The bow panel of a floating paddy robot pushes young rice under the hull and rides up earth banks. This is the buoyant core of that panel; 50 a year.

Datum: middle of the rear edge, on the underside; x forward, z up.
- It butts on a main float with a 30 mm core, 476 mm wide, or about 483 over the float's own 3 mm edge strips.
- The panel is fitted tipped up by 6 degrees about the deck edge of that joint. The wedge that this opens, about 3 mm at the underside, is filled with polyurethane glue.
- Sheet skins of 0.8 mm are bonded on top and underside, and a 6 mm soft strip runs round the front and sides.
- Three inserts, 16 mm across and 18 long, are bonded in flush with the top at x 27, y 0 and ±190.
- Once fitted, the underside of the nose lies at least 25 mm above the datum.
- At most 120 mm long.
- It takes 30 N of thrust at the nose against a bank, stays in water for hours, and must not flood if a skin is holed.

If a skin is holed the core itself has to keep the water out, so it is solid closed-cell foam, routed from 30 mm board to match the main float. No tool is needed beyond the router.

In plan it is a blunt V: 470 mm wide at the joint, with 40 mm radii at the shoulders and 240 mm at the tip, so nothing sharp catches rice and the edge strip bends round easily. That makes it about 95 mm long.

The underside is one flat ramp of 12 degrees, starting at the joint. It rises 95 x tan 12° = 20 mm, and the 6 degree tilt adds about 10, so the nose stands some 30 mm up. The core is still about 10 mm thick there, enough for both skins and the strip to bond to. A flat ramp also lets the lower skin lie on it without a curve.

The three insert holes are 16.3 mm, which leaves a thin film for glue, and go right through.

The model, in build123d:

```python
"""Bow core. The origin is the brief's datum, but x runs aft here, so nose and inserts lie at negative x."""

from math import radians, tan
from build123d import *

UP = (0, 0, 1)
CUT = Mode.SUBTRACT
HULL_Y = 272
CORE_T = 30
BOW_LENGTH = 100
BOW_RAKE = 12
BOW_Y = 235
BOW_CORNER, BOW_CORNER_R, BOW_TIP_R = (-56, 212), 40, 240
PLUG_HOLE = 16.3
CLEAT_Y = (-190, 0, 190)
CLEAT_SCREW = 27


def outline(points, radius=0, plane=Plane.XY):
    with BuildSketch(plane) as sketch:
        with BuildLine():
            Polyline(points, close=True)
        make_face()
        if radius:
            fillet(sketch.vertices(), radius)
    return sketch.sketch


def side_prism(points, y0, y1, radius=0, mode=Mode.ADD):
    """A side view (x, z), extruded from y0 to y1."""
    extrude(outline(points, radius, Plane.XZ.offset(-y0)), y1 - y0, dir=(0, 1, 0), mode=mode)


def pierced(shape, thickness, *holes):
    """A flat piece; each of holes is (diameter, places)."""
    with BuildPart() as piece:
        extrude(shape, thickness, dir=UP)
        for d, places in holes:
            with Locations(*places):
                Hole(d / 2)
    return piece.part


BOW_PLUGS = [(-CLEAT_SCREW, y) for y in CLEAT_Y]


def bow_outline(stretch=1):
    """A blunt V with round corners. stretch lengthens it for the lower skin, which lies along the ramp; the core leaves it at 1."""
    x, y = BOW_CORNER
    half = [(x * stretch, y), (0, BOW_Y)]
    with BuildSketch() as sketch:
        add(outline([(-BOW_LENGTH * stretch, 0)] + half + [(x, -y) for x, y in half[::-1]]))
        fillet(sketch.vertices().group_by(Axis.X)[1], BOW_CORNER_R)
        fillet(sketch.vertices().sort_by(Axis.X)[0], BOW_TIP_R / stretch)
    return sketch.sketch


def rake_off(x, z, angle, run):
    """Cuts away what lies under a slope that rises forward from (x, z)."""
    side_prism([(x, z), (x, z - 5), (x - run, z - 5), (x - run, z + run * tan(radians(angle)))], -2 * HULL_Y, 2 * HULL_Y, mode=CUT)


with BuildPart() as core:
    add(pierced(bow_outline(), CORE_T, (PLUG_HOLE, BOW_PLUGS)))
    rake_off(0, 0, BOW_RAKE, BOW_LENGTH)

result = core.part
```
